Design the gear that drives a servo's output wheel. It turns on a fixed 1.99 mm pin, between another gear's end face at z = 0 and a bush face at z = 7.4. It is driven by a 10-tooth pinion of module 0.4, shifted +0.4, at 9.0 mm centres and z = 3.95 to 7.25. It drives a 32-tooth wheel of module 0.5, shifted −0.46, at 10.75 mm centres and z = 0 to 4.4; above that wheel rises its 6.6 mm shaft. All teeth have a 20° pressure angle. At stall, for seconds, the gear passes 1.4 N·m, with 480 N on the output mesh; unloaded it turns at 154 rpm. Any slack on the pin shows at the output. The train is greased and works from −30 to 60 °C. Production is 50,000 a year.

The centres and modules settle the teeth: 45 in the first pair leaves a 35-tooth wheel, and 43 in the second leaves an 11-tooth pinion.

With 480 N on 4.4 mm of face, the flanks need case-hardened steel. The pinion's teeth run right up to the wheel, where a hob has no run-out, so the gear is metal injection moulded in one piece. Only the wheel is hobbed; hardening and grinding follow.

The wheel is 2.5 mm thick and sits at the top, 0.35 mm above the output wheel. At 14.4 mm across it clears the output shaft by 0.24 mm. The pinion below is 4.75 mm long, so it covers the whole output face. Its +0.4 shift thickens the roots and leaves 1.3 mm of steel round the bore.

The bore is 2.00 mm, only 0.01 mm over the pin, to keep slack down. At 7.25 mm the gear has 0.15 mm of end play.

The model, in FreeCAD:

```python
"""Third gear, drawn upside down: z = 0 here is the wheel's face at z = 7.25 in the brief, and the pinion points up."""

import FreeCAD as App
import Part
from FreeCAD import Vector
from math import acos, cos, pi, radians, sin, tan


class Gear:
    def __init__(self, module, teeth, shift, backlash, addendum=1, pressure_angle=20, foot=0.3):
        self.module = module
        self.teeth = teeth
        self.shift = shift
        self.backlash = backlash
        self.addendum = addendum
        self.pressure_angle = pressure_angle
        self.foot = foot  # height of the root's arc, in modules


MOTOR_Z = 24
PINION_BACKLASH = 0.01
SLOW_BACKLASH = 0.03
PINION_ADDENDUM = 0.9  # leaves a land of 0.47 modules on the hardened tips
WHEEL_3 = Gear(0.4, 35, -0.48, SLOW_BACKLASH)
PINION_3 = Gear(0.5, 11, 0.4, PINION_BACKLASH, PINION_ADDENDUM)
BORE_D = 2
BORE_CHAMFER = 0.1
TOOTH_LEAD = 0.2
END_PLAY = 0.15
LAYER_GAP = END_PLAY + 0.2  # between teeth that pass over each other
WHEEL_1_H, WHEEL_2_H, WHEEL_3_H, OUTPUT_FACE = 0.9, 1.3, 2.5, 4.4
DECK_BUSH_H = 2
DECK_BUSH_Z = MOTOR_Z
GEAR_1_Z = DECK_BUSH_Z + DECK_BUSH_H
WHEEL_2_Z = GEAR_1_Z + WHEEL_1_H + LAYER_GAP
GEAR_3_Z = WHEEL_2_Z + WHEEL_2_H + LAYER_GAP
TRAIN_TOP = GEAR_3_Z + OUTPUT_FACE + LAYER_GAP + WHEEL_3_H


def tip_radius(gear):
    return gear.module * (gear.teeth / 2 + gear.addendum + gear.shift)


def root_radius(gear):
    return gear.module * (gear.teeth / 2 - 1.25 + gear.shift)


def half_tooth(gear, r):
    """Half the angle, in radians, that a tooth takes up at radius r."""
    alpha, pitch_r = radians(gear.pressure_angle), gear.module * gear.teeth / 2
    thickness = gear.module * (pi / 2 + 2 * gear.shift * tan(alpha)) - gear.backlash
    roll = acos(min(1, pitch_r * cos(alpha) / r))
    return thickness / 2 / pitch_r + tan(alpha) - alpha - tan(roll) + roll


def polar(r, angle):
    return Vector(r * cos(angle), r * sin(angle), 0)


def toothed(gear):
    """The outline of a spur gear with a tooth on +X; one arc makes each root."""
    tip, root = tip_radius(gear), root_radius(gear)
    pitch, foot = 2 * pi / gear.teeth, root + gear.foot * gear.module
    start = max(foot, gear.module * gear.teeth / 2 * cos(radians(gear.pressure_angle)))
    radii = [start + (tip - start) * share for share in (0, 0.15, 0.4, 0.7, 1)]
    outline = []
    for k in range(gear.teeth):
        middle = k * pitch
        for side in (-1, 1):
            flank = [polar(r, middle + side * half_tooth(gear, r)) for r in radii]
            outline.append(Part.Arc(*flank[:3]).toShape())
            outline.append(Part.Arc(*flank[2:]).toShape())
            if start > foot:
                outline.append(Part.LineSegment(polar(foot, middle + side * half_tooth(gear, foot)), flank[0]).toShape())
        outline.append(Part.Arc(*[polar(tip, middle + side * half_tooth(gear, tip)) for side in (-1, 0, 1)]).toShape())
        outline.append(Part.Arc(polar(foot, middle + half_tooth(gear, foot)), polar(root, middle + pitch / 2), polar(foot, middle + pitch - half_tooth(gear, foot))).toShape())
    return Part.Face(Part.Wire(Part.sortEdges(outline)[0]))


def turned(*profile):
    """A solid of revolution about Z from (radius, z) corners."""
    # drawn on the -X side, so that the seam falls between two pinion teeth
    points = [Vector(-r, 0, z) for r, z in profile]
    face = Part.Face(Part.makePolygon(points + points[:1]))
    return face.revolve(Vector(0, 0, 0), Vector(0, 0, 1), 360)


def pinion(gear, start, end):
    """Teeth between two heights, with a lead-in at the free end."""
    tip = tip_radius(gear)
    teeth = toothed(gear).translated(Vector(0, 0, start)).extrude(Vector(0, 0, end - start))
    return teeth.common(turned((0, start), (tip + 0.1, start), (tip + 0.1, end - TOOTH_LEAD - 0.1), (tip - TOOTH_LEAD, end), (0, end)))


def pin_bore(diameter, start, end):
    r, lead = diameter / 2, BORE_CHAMFER
    return turned((0, start), (r + lead, start), (r, start + lead), (r, end - lead), (r + lead, end), (0, end))


wheel = WHEEL_3
wheel_h = WHEEL_3_H
small = PINION_3
height = TRAIN_TOP - GEAR_3_Z
bore = BORE_D

gear = toothed(wheel).extrude(Vector(0, 0, wheel_h))
gear = gear.fuse(pinion(small, wheel_h, height)).removeSplitter()
gear = gear.cut(pin_bore(bore, 0, height))

result = gear
Part.show(result)
```
